The motor of a toy cart stands shaft-down on this plate. Datum: cart middle, heights from the table.

- Motor: 24.4 mm across, axis at x = -4.7, front face at 24 mm. Boss 6.4 x 1.7 mm. Two M2 threads 16 mm apart, 2.6 mm deep, at any angle. Screws M2 x 5, heads 4 mm across. A 6 mm worm is already on the shaft and must pass through.
- Walls: inner faces 18 mm apart, 3 mm thick. Each has a sprung notch 11.6 mm wide, centred at x = -7.6, from 24 down to 21 mm.
- Cross gear: 11 mm across, 4 mm wide, 0.4 mm side play, axis at x = 2.8, height 17 mm.
- Two 1 mm motor leads go down to a cord that children will pull.

A 70 N push can come down through the motor. The plate must lift out with the motor, without tools. 20,000 a year.

The gear's top reaches 22.5 mm, above this plate's underside, so the plate has to open for it. A 6.5 mm hole seats the boss and passes the worm. From it a 5.2 mm slot runs out to the +x end, which leaves the gear 0.2 mm each side after its play.

The plate is 3 mm plywood, laser-cut, 27 mm long and 18 mm wide. Two ears 11.5 mm wide reach out to 24 mm and sit in the wall notches. Beside the hole 11.5 mm of wood is left. With 70 N in mid-span that gives 70 x 18 / 4 / 17.3 mm³ = 18 MPa. Three-ply birch bears that along its face grain, but only about 10 MPa across it, so the plate must be cut with its face grain running from ear to ear.

The motor screws lie on a line turned 50 degrees, so their heads clear the walls by 0.9 mm and also the gear's teeth. They reach 2 mm into the threads. A 2.2 mm hole in a rear corner passes both leads but not a knot tied above it, so the plate takes the cord's pull.

The part in build123d (millimetres):

```python
"""Shelf. x and y are from the cart's middle; z = 0 is the underside, 21 mm above the table."""

import math
from build123d import *

RACK_MODULE = 1
PITCH_LINE = 9.5
PLY = 3
CART_LENGTH, CART_WIDTH = 39, 24
NOTCH_X = -7.6
NOTCH = 11.5
SHELF_END = 7.5
LEAD_HOLE, LEAD_HOLE_X, LEAD_HOLE_Y = 2.2, -16.8, 6.3  # passes the motor's two leads, but not their knot
IDLER_SLOT = 5.2
BOSS_HOLE = 6.5
WHEELBASE = 28
SHAFT_HOLE = 2.2
WHEEL_TEETH = 10
WHEEL_RADIUS = RACK_MODULE * WHEEL_TEETH / 2
GEAR_MODULE = 0.5
GEAR_TEETH = 26
IDLER_TEETH = 20
WORM_PITCH_D = 5
AXLE_Z = PITCH_LINE + WHEEL_RADIUS
IDLER_Z = 17
SPUR_CENTRES = GEAR_MODULE * (GEAR_TEETH + IDLER_TEETH) / 2
SPUR_SLOPE = math.degrees(math.asin((IDLER_Z - AXLE_Z) / SPUR_CENTRES))
IDLER_X = WHEELBASE / 2 - SPUR_CENTRES * math.cos(math.radians(SPUR_SLOPE))
MOTOR_X = IDLER_X - (GEAR_MODULE * IDLER_TEETH + WORM_PITCH_D) / 2
MOTOR_HOLES = 16
MOTOR_HOLE_ANGLE = -50


def motor_holes(x):
    a = math.radians(MOTOR_HOLE_ANGLE)
    return [(x + side * MOTOR_HOLES / 2 * math.cos(a), side * MOTOR_HOLES / 2 * math.sin(a)) for side in (1, -1)]


with BuildPart() as shelf:
    with BuildSketch():
        with Locations((-CART_LENGTH / 2, 0)):
            Rectangle(CART_LENGTH / 2 + SHELF_END, CART_WIDTH - 2 * PLY, align=(Align.MIN, Align.CENTER))
        with Locations((NOTCH_X, 0)):
            Rectangle(NOTCH, CART_WIDTH)
        with Locations((MOTOR_X, 0)):  # seat of the motor's boss, open toward the idler
            Circle(BOSS_HOLE / 2, mode=Mode.SUBTRACT)
            Rectangle(CART_LENGTH / 2, IDLER_SLOT, align=(Align.MIN, Align.CENTER), mode=Mode.SUBTRACT)
        with Locations(motor_holes(MOTOR_X)):
            Circle(SHAFT_HOLE / 2, mode=Mode.SUBTRACT)  # M2 clearance
        with Locations((LEAD_HOLE_X, LEAD_HOLE_Y)):
            Circle(LEAD_HOLE / 2, mode=Mode.SUBTRACT)
    extrude(amount=PLY)

result = shelf.part
```
